Behind a servo motor's end wall sits an encoder that needs a removable lid, which also carries the encoder's cable connector.
- Datum: shaft axis, y up; z runs rearward from the motor's mounting face. The joint face is z = 160.
- End wall: a spigot for an 82 mm bore, 5.5 long, with a 1.5 mm O-ring; four M4 x 12 screws at radius 51, at 45 degrees.
- Encoder, plug and cable loop: keep 75 mm diameter free to z = 181.
- Connector: faces up at x = −20, z = 174.5; flange 22 square on a gasket; four M2.5 x 6 screws on a 16 square, 3.2 mm engaged. Its back is 12 across and its contacts reach 9 below the flange.
- Nothing beyond z = 210.
- IP65. Service staff must get it off its tight O-ring with a screwdriver.
- 20,000 a year.

A deep cup with a boss on one side suits die casting, here in A380. It parts at the mouth, and a slide from above cores the 14 mm cable well.

The cup is 89 mm outside and ends at z = 187. Its end wall is 3 mm thick, which leaves 3 mm behind the encoder. Only the mouth is bored, to 82, with a lead-in that lets the O-ring slide in unhurt.

The connector needs a flat seat on a round wall. I raise a pad to 47 mm above the axis. At that height the blind M2.5 holes end about 2.5 mm above the bore, so the screws open no path for water. The pad is milled flat for the gasket.

Four ears, 9 mm wide and 4 mm thick, take the M4 screws outside the seal. Two notches in the rim, 1.5 mm high, let a screwdriver lift the cover. They stop short of the bore.

The model, in OpenSCAD:

```openscad
// Encoder cover.

$fn = 96;
BODY_FN = 240;
eps = 0.01;

STOCK = 0.5;  // on the machined faces of castings
LEAD_IN = 0.5;
CLEAR_M4 = 4.5;
FLANGE = 130;
REAR_FACE = 160;
REGISTER_D = 82;
REGISTER_L = 5.5;
COVER_SCREW_R = 51;
COVER_D = 89;
COVER_END = 187;
COVER_WALL = 3;
EAR_D = 9;
EAR_T = 4;
// two notches for a screwdriver
PRY_D = 12;
PRY_DEPTH = 2;
PRY_H = 1.5;
SIGNAL_X = -20;
SIGNAL_Z = 174.5;
SIGNAL_PAD = 47;
SIGNAL_FLANGE = 22;
SIGNAL_PITCH = 16;
SIGNAL_WELL_D = 14;

HOLE_M25 = [2.5, 4, 2.05, 4.8];  // thread, depth, drill, drilled
COVER_BORE = [
    [REGISTER_D / 2 + LEAD_IN, REAR_FACE],
    [REGISTER_D / 2, REAR_FACE + 2 * LEAD_IN],
    [REGISTER_D / 2, REAR_FACE + REGISTER_L + 0.5]
];

face = REAR_FACE - STOCK;
outer = COVER_D / 2;
inner = REGISTER_D / 2;

function xy(p) = [p[0], p[1]];
function unit(v) = v / norm(v);

// The arc of radius r that rounds corner p between its neighbours a and b.
function corner(a, p, b, r, steps = 16) =
    let (
        u = unit(a - p),
        v = unit(b - p),
        angle = acos(u * v),
        centre = p + unit(u + v) * r / sin(angle / 2),
        first = p + u * r / tan(angle / 2) - centre,
        start = atan2(first[1], first[0]),
        sweep = (180 - angle) * sign(cross(-u, v))
    )
    [for (i = [0 : steps])
        let (t = start + sweep * i / steps)
        centre + r * [cos(t), sin(t)]];

// A closed outline; a point's third number rounds that corner.
module profile(points) {
    n = len(points);
    polygon([
        for (i = [0 : n - 1])
            let (p = points[i])
            each len(p) > 2
                ? corner(xy(points[(i + n - 1) % n]), xy(p), xy(points[(i + 1) % n]), p[2])
                : [p]
    ]);
}

// A plane that faces up, on top of the motor.
module deck(x, height, z) {
    translate([x, height, z]) rotate([-90, 0, 0]) children();
}

// A blind tapped hole from z = 0 down, with the drill's point.
module blind_hole(thread, depth, drill, drilled) {
    rotate_extrude()
        profile([
            [0, eps], [thread / 2, eps], [thread / 2, -depth],
            [drill / 2, -depth], [drill / 2, -drilled],
            [0, -drilled - drill / 2 * tan(20)]
        ]);
}

// The cable well under the encoder receptacle, which a slide forms from above.
module cover_well() {
    h = SIGNAL_PAD + 2 - 26;
    deck(SIGNAL_X, 26, SIGNAL_Z)
        cylinder(h = h, r1 = SIGNAL_WELL_D / 2 - h * tan(2), r2 = SIGNAL_WELL_D / 2);
}

module ear() {
    h = EAR_T + STOCK;
    hull()
        for (x = [-10, 0])
            translate([COVER_SCREW_R + x, 0, face])
                cylinder(h = h, r1 = EAR_D / 2, r2 = EAR_D / 2 - h * tan(3));
}

module pad() {
    r = 1.5;
    width = SIGNAL_FLANGE + 1;
    depth = 22;
    h = SIGNAL_Z + SIGNAL_FLANGE / 2 + 0.5 - face;
    translate([SIGNAL_X, SIGNAL_PAD + 0.9 - depth / 2, face])
        hull()
            for (x = [-1, 1], y = [-1, 1])
                translate([x * (width / 2 - r), y * (depth / 2 - r), 0])
                    rotate_extrude()
                        profile([[0, 0], [r, 0], [r - h * tan(1), h, 0.5], [0, h]]);
}

module cover_blank() {
    rotate_extrude($fn = BODY_FN)
        profile([[0, face], [outer, face], [outer - 0.7, COVER_END, 4], [0, COVER_END]]);
    for (a = [45 : 90 : 315]) rotate(a) ear();
    pad();
}

difference() {
    cover_blank();

    // Cored under the pad
    translate([SIGNAL_X - 6, SIGNAL_PAD - 8.5, face])
        cylinder(h = 4, r1 = 2.4, r2 = 2);
    rotate_extrude($fn = BODY_FN)
        profile([
            [0, face], [inner - 0.3, face],
            [inner - 1.2, COVER_END - COVER_WALL, 2], [0, COVER_END - COVER_WALL]
        ]);
    cover_well();

    // Machined rear face and register
    rotate_extrude($fn = BODY_FN)
        profile([
            [0, REAR_FACE - 1], [FLANGE, REAR_FACE - 1], [FLANGE, REAR_FACE],
            each COVER_BORE,
            [0, COVER_BORE[2][1]]
        ]);

    // Cover screws
    for (a = [45 : 90 : 315])
        rotate(a) translate([COVER_SCREW_R, 0, REAR_FACE - eps])
            cylinder(h = EAR_T + 1 + eps, d = CLEAR_M4);

    // Pry notches
    for (a = [0, 180])
        rotate(a) translate([(COVER_D + PRY_D) / 2 - PRY_DEPTH, 0, REAR_FACE - eps])
            cylinder(h = PRY_H + eps, d = PRY_D);

    // Receptacle's seat and its screws
    deck(SIGNAL_X, SIGNAL_PAD, SIGNAL_Z) {
        translate([-SIGNAL_FLANGE, -SIGNAL_FLANGE, 0])
            cube([2 * SIGNAL_FLANGE, 2 * SIGNAL_FLANGE, 3]);
        for (x = [-1, 1], y = [-1, 1])
            translate([x * SIGNAL_PITCH / 2, y * SIGNAL_PITCH / 2, 0])
                blind_hole(HOLE_M25[0], HOLE_M25[1], HOLE_M25[2], HOLE_M25[3]);
    }
}
```
